Behind the flat rear wall of a delivery vehicle's cargo box, a cover gives the tail its rounded shape. Taking the wall's rear face at its lower edge as datum, the wall is 1,040 mm wide there and 949 mm wide 867 mm higher; the bumper cover below stands 135 mm back with 85 mm corners, and the roof's edge above 104 mm back. Aluminium brackets on the wall can reach the cover wherever it needs holding. It carries no lamps and no load beyond wind, washing and people leaning on it, but sees full sun and frost; 200 are needed a year.

The neighbours give the outline, so what remains is to make a large, light shell cheaply. I form it from ABS sheet, 4 mm thick in the finished part, and paint it; at 200 a year only a simple mould pays.

It is a plain U in plan, open at the front, top and bottom. Its rear face leans forward by 2.4 degrees, from 135 mm behind the wall at the bottom to about 99 mm at the top, so it tucks just under the roof's edge. The sides lean in by 3 degrees with the wall and close by 3 degrees toward the tail. The 85 mm corners continue those below and stiffen the flat face.

There are no screw holes. Over 30 K the cover grows about 1 mm more than the aluminium wall from the middle to each side, so it is to be bonded on elastic pads. Its front edge stands 1 mm clear of the wall.

The model, in CadQuery:

```python
"""Rear cap.

z points up and y to the rear; the wall's rear face at its lower edge lies at y = 1920, z = 631.
"""

import math
import cadquery as cq

HALF_W = 520
WAIST = 630
EAVES = 1500
TAIL_Y = 1920
LEAN = 3  # of the sides above the waist
DRAFT = 3  # of the sides in plan, toward the tail
WALL = 4
GAP = 2  # between shells
CAP_TOP = EAVES - 3
TAIL_END, TAIL_LEAN, TAIL_R = 2055, 2.4, 85
TAIL_Z = 300


def sin(degrees):
    return math.sin(math.radians(degrees))


def cos(degrees):
    return math.cos(math.radians(degrees))


def tan(degrees):
    return math.tan(math.radians(degrees))


def tail_outline(wall, z):
    half = HALF_W - (z - WAIST) * tan(LEAN) - wall
    end = TAIL_END - (z - WAIST) * tan(TAIL_LEAN) - wall
    start = TAIL_Y - 30 - wall
    x_start = half + (TAIL_Y - start) * tan(DRAFT)
    x_end = half - (end - TAIL_Y) * tan(DRAFT)
    setback = (TAIL_R - wall) / tan((90 + DRAFT) / 2)  # from the corner to the ends of its arc
    x_side, y_side = x_end + setback * sin(DRAFT), end - setback * cos(DRAFT)
    x_rear = x_end - setback
    return (
        cq.Workplane("XY", origin=(0, 0, z))
        .moveTo(x_start, start)
        .lineTo(x_side, y_side)
        .tangentArcPoint((x_rear, end), relative=False)
        .lineTo(-x_rear, end)
        .tangentArcPoint((-x_side, y_side), relative=False)
        .lineTo(-x_start, start)
        .close()
        .val()
    )


def tail(wall=0):
    """The rounded rear end, leaning over its whole height. A wall above 0 gives the room inside."""
    wires = [tail_outline(wall, z) for z in (TAIL_Z - 50, EAVES + 50)]
    return cq.Workplane(obj=cq.Solid.makeLoft(wires, True))


y0, y1 = TAIL_Y + GAP / 2, TAIL_END + 50
z0, z1 = WAIST + 1, CAP_TOP

result = (
    cq.Workplane("XY", origin=(0, y0, z0))
    .box(1200, y1 - y0, z1 - z0, centered=(True, False, False))
    .intersect(tail())
    .cut(tail(WALL))
)
```
